One piece has to hold motor and rotor shaft together in each pod of a toy quadcopter. Put the origin on the rotor axis at the motor's top face, x outward. The motor, 8.5 x 20 mm, stands at x = -11.1 and comes up from below with a 3.8 mm pinion on its shaft; the gears mesh as long as their centres stay within 0.14 mm of 11.1 mm.

Two bushes, 4 mm outside and 3 mm long, carry the 2 mm shaft; their outer faces lie at z = 1.3 and -13, with the gear's hub on the upper one and the shaft's head under the lower. The body's shells close on z = 0 and z = 1 at y = ±12.2, with a 1.7 mm screw through each place; the seat is 4.3 mm wide and runs from y = ±9.3 to ±14. From z = -9 down, ribs leave a 6.3 mm round space on the axis. A ledge in the shell, 0.4 mm under the motor, keeps it from dropping out. A crash puts 10 N sideways on the rotor at z = 27. The motor sheds about 0.9 W. Make 400,000 a year.

The centre distance matters most, so motor socket and shaft tube are moulded together, as one piece. The same half of the tool forms the socket and the lower bush's seat. The upper bush's seat opens upward and is cored from the other half, so an offset between the halves shifts the gear, whose middle lies 14.3 mm above that of the lower bush: 0.05 mm becomes 0.05 x 14.3/11.3 = 0.06 mm, of the 0.14 mm allowed. Tapered interlocks must hold the halves to 0.05 mm. Glass-filled nylon stays stiff beside a warm motor.

The socket holds only the top 6 mm of the can, on three ribs with 0.1 mm of squeeze, and leaves 14 mm bare to the air. A 6.4 mm hole lets the pinion through.

The tube is 6 mm across and 12.7 mm long. Each bush sits 2.7 mm deep against a shoulder and stands 0.3 mm proud, so gear and shaft head rub on bronze only. Six narrow ribs grip it by 0.04 mm; a tighter fit could split the tube. With bush centres 11.3 mm apart, the crash load puts 10 x 27.2/11.3 = 24 N on the lower one.

Two ears on the 1 mm plate are clamped between the shells. Between their seats they deepen to 2.2 mm, which keeps the drive from rocking as the rotor turns.

The part in CadQuery (millimetres):

```python
"""Motor holder. Its origin is on the rotor axis, in the underside of the plate."""

import math
import cadquery as cq

DRAFT = 1
SHUT_DRAFT = 3  # on the plate's edge
CLEAR_D = 2
MODULE = 0.3
PINION_TEETH = 10
GEAR_TEETH = 64
CENTRES = MODULE * (PINION_TEETH + GEAR_TEETH) / 2
MOTOR_D = 8.5
PLATE_T, HOLDER_WALL, SOCKET_L, TUBE_D, TUBE_L, PINION_HOLE_D = 1, 0.8, 6, 6, 12.7, 6.4
MOTOR_RIBS, MOTOR_RIB_W, MOTOR_PRESS, MOTOR_PLAY = 3, 1, 0.1, 0.15  # tight on the ribs, free between them
BUSH_RIBS, BUSH_RIB_W, BUSH_PRESS, BUSH_PLAY = 6, 0.6, 0.04, 0.15  # likewise; tighter would split the tube
EAR_S = 12.2
EAR_END = 13.9
EAR_W = 4
BRIDGE_H, BRIDGE_END = 1.2, 8.9  # between their seats the ears are deeper, so that the turning rotor doesn't rock the drive on them
BUSH_D = 4
BUSH_L = 3
BUSH_PROUD = 0.3
TUBE_BORE = 2.9
LEAD_IN = 0.3


def lean(height, angle=DRAFT):
    return height * math.tan(math.radians(angle))


def post(d, z0, z1, x=0, draft=DRAFT):
    """A round boss or core pin, d across at z1 and wider toward z0."""
    height = abs(z1 - z0)
    axis = cq.Plane(origin=(x, 0, z0), xDir=(0.6, 0.8, 0), normal=(0, 0, z1 - z0))
    if draft:
        pin = cq.Solid.makeCone(d / 2 + lean(height, draft), d / 2, height)
    else:
        pin = cq.Solid.makeCylinder(d / 2, height)
    return cq.Workplane(obj=pin.moved(cq.Location(axis)))


def block(size, z0, z1, x=0, draft=DRAFT, corner=0):
    """A rib, pad or core, of that size at z1 and wider toward z0."""
    height = abs(z1 - z0)
    more = lean(height, draft)
    outline = cq.Sketch().rect(size[0] + 2 * more, size[1] + 2 * more)
    if corner:
        outline = outline.vertices().fillet(corner + more).reset()
    plane = cq.Plane(origin=(x, 0, z0), xDir=(1, 0, 0), normal=(0, 0, z1 - z0))
    return cq.Workplane(plane).placeSketch(outline).extrude(height, taper=draft)


def ring(rib, radius, count):
    """Copies of a rib, evenly round the z axis."""
    return (
        cq.Workplane("XY")
        .polarArray(radius, 0, 360, count)
        .eachpoint(lambda loc: rib.val().moved(loc))
    )


def seat(d, z0, z1):
    """A plain bore for a press fit, with a lead-in at z0."""
    lead_in = post(d - 0.2, z0, z0 + math.copysign(LEAD_IN + 0.2, z1 - z0), draft=30)
    return post(d, z0, z1, draft=0).union(lead_in)


def motor_seat():
    """A tapered bore with straight ribs, which grip the motor's can."""
    rib = block((MOTOR_RIB_W, MOTOR_RIB_W), 0, -SOCKET_L)
    return (
        post(MOTOR_D + MOTOR_PLAY, -SOCKET_L, 0)
        .cut(ring(rib, MOTOR_D / 2, MOTOR_RIBS))
        .union(seat(MOTOR_D - MOTOR_PRESS, -SOCKET_L, 0))
        .translate((-CENTRES, 0, 0))
    )


def bush_seat(mouth, way):
    """A bore from that height, up or down to a shoulder, with narrow ribs that the bush crushes.
    The gear's hub and the shaft's head keep the bushes from working out."""
    floor = mouth + way * (BUSH_L - BUSH_PROUD)
    rib = block((1, BUSH_RIB_W), mouth, floor, draft=0)
    return (
        post(BUSH_D + BUSH_PLAY, mouth, floor, draft=0)
        .cut(ring(rib, BUSH_D / 2, BUSH_RIBS))
        .union(seat(BUSH_D - BUSH_PRESS, mouth, floor))
    )


mouth = MOTOR_D + MOTOR_PLAY + 2 * lean(SOCKET_L)
socket = mouth + 2 * HOLDER_WALL
plate = (
    post(TUBE_D + 0.6, PLATE_T, 0, draft=SHUT_DRAFT)
    .union(post(socket + 0.5, PLATE_T, 0, -CENTRES, SHUT_DRAFT))
    .union(block((CENTRES, TUBE_D - 1.2), PLATE_T, 0, -CENTRES / 2, SHUT_DRAFT))
    .union(block((EAR_W, 2 * EAR_END), PLATE_T, 0, draft=SHUT_DRAFT, corner=1.4))
)
holder = (
    plate.union(post(socket, 0, -SOCKET_L, -CENTRES))
    .union(post(TUBE_D, 0, -TUBE_L))
    .union(block((EAR_W - 2 * lean(BRIDGE_H), 2 * BRIDGE_END), 0, -BRIDGE_H))
    .union(block((CENTRES - MOTOR_D / 2, HOLDER_WALL), 0, -SOCKET_L + 1, -(CENTRES - MOTOR_D / 2) / 2))
    # The motor goes in from below, up to the plate; a bush goes into each end of the tube, down to a shoulder.
    .cut(motor_seat())
    .cut(post(PINION_HOLE_D, 0, PLATE_T, -CENTRES))
    .cut(bush_seat(PLATE_T, -1))
    .cut(bush_seat(-TUBE_L, 1))
    .cut(post(TUBE_BORE, -TUBE_L, 0))
    .pushPoints([(0, side * EAR_S) for side in (1, -1)])
    .circle(CLEAR_D / 2)
    .cutThruAll()
)

result = holder
```
